- First of four folding leaves of a satellite's impact detector. Carries three piezo patches, 62 (x) x 65 x 0.4, which hits must also reach from behind.
- Datum: leaf centre. Room: x up to 120, y -41 to 37.9.
- Root hinge axis at x -130; its springs' legs reach x -122. Its yoke has M2 threads at x -116.5, y ±7 and ±21.
- Next leaf's hinges: 3 mm spigots, 0.9 high, at x ±102 and ±108, y 31. They need 12 mm at each end.
- Handling lugs: same spigots at x 103 and 108, y 21 and -32.
- A tie line comes through at (-105, 0) and loops round two resistors, 3.6 mm long in y and 1.4 wide, with centres 1.6 apart in x.
- Root springs give up to 87 mNm; 40 g when folded. Vacuum.
- Four a year.

The patches need wiring and amplifiers beside them, so the leaf is a circuit board of FR4. It is 1 mm thick, 0.1 more than the spigots, so the screws clamp it.

Three patches at 67.5 mm pitch plus 12.5 mm at each end for the hinges make 222 mm. The width of 75 mm leaves a 5 mm rail outside the patches. Behind each patch is a window of 49 x 52 mm. It lets hits through from behind and leaves a border of 6.5 mm all round for the bond.

At the root a tongue 52 mm wide and 10 mm long reaches onto the yoke and stops 1 mm before the springs' legs. Across its four screw holes 43 mm of board remain, so 87 mNm bends it at about 12 MPa.

The tie passes through a slot of 4.2 x 1 mm, which the two resistors bridge. Hinge holes stand along one edge only, as the other edge has no neighbour.

The part in CadQuery (millimetres):

```python
"""Root leaf."""

from itertools import product as grid
import cadquery as cq

FOLD_GAP = 4
LEAF_X, LEAF_L, LEAF_PITCH, LEAF_T = 282, 222, 79, 1
LEAF_W = LEAF_PITCH - FOLD_GAP
TILE_PITCH = 67.5
LEAF_WINDOW = (49, 52)
TILE_X = [-TILE_PITCH, 0, TILE_PITCH]
LEAF_HINGE = (12, 11.5)
LEAF_SCREWS = [(-3, 8.5), (3, 8.5)]
LEAF_HINGE_X = (LEAF_L - LEAF_HINGE[0]) / 2
LEAF_HOLES = [(s * LEAF_HINGE_X + x, t * (LEAF_PITCH / 2 - u)) for s, t in grid((-1, 1), repeat=2) for x, u in LEAF_SCREWS]
TONGUE = (10, 52)
LUG_AT = [(108, 21), (108, -32)]
LUG_SCREWS = [(-5, 0), (0, 0)]
SPIGOT_HOLE = 3.2
FOLD_TIE = (-105, 0)
TIE_SLOT = (4.2, 1)
YOKE_X = 152
YOKE_SCREWS = [(x, 13.5) for x in (-21, -7, 7, 21)]
YOKE_HOLES, LUG_HOLES = [(YOKE_X + u - LEAF_X, x) for x, u in YOKE_SCREWS], [(x + dx, y) for x, y in LUG_AT for dx, _ in LUG_SCREWS]
CLEAR = {2: 2.2, 2.5: 2.7, 3: 3.4}

tongue = (
    cq.Workplane("XY")
    .center(-(LEAF_L + TONGUE[0]) / 2, 0)
    .rect(*TONGUE)
    .extrude(LEAF_T)
)

windows = (
    cq.Workplane("XY")
    .pushPoints([(x, 0) for x in TILE_X])
    .rect(*LEAF_WINDOW)
    .extrude(LEAF_T)
    .edges("|Z")
    .fillet(1)
)

frame = (
    cq.Workplane("XY")
    .rect(LEAF_L, LEAF_W)
    .extrude(LEAF_T)
    .union(tongue)
    .edges("|Z")
    .fillet(1)
    .cut(windows)
    .faces(">Z")
    .workplane(origin=(0, 0, 0))
    .pushPoints([h for h in LEAF_HOLES if h[1] > 0] + LUG_HOLES)
    .hole(SPIGOT_HOLE)
    .pushPoints(YOKE_HOLES)
    .hole(CLEAR[2])
    .pushPoints([FOLD_TIE])
    .slot2D(*TIE_SLOT)  # the two resistors lie across the leaf's bending
    .cutThruAll()
)

result = frame
```
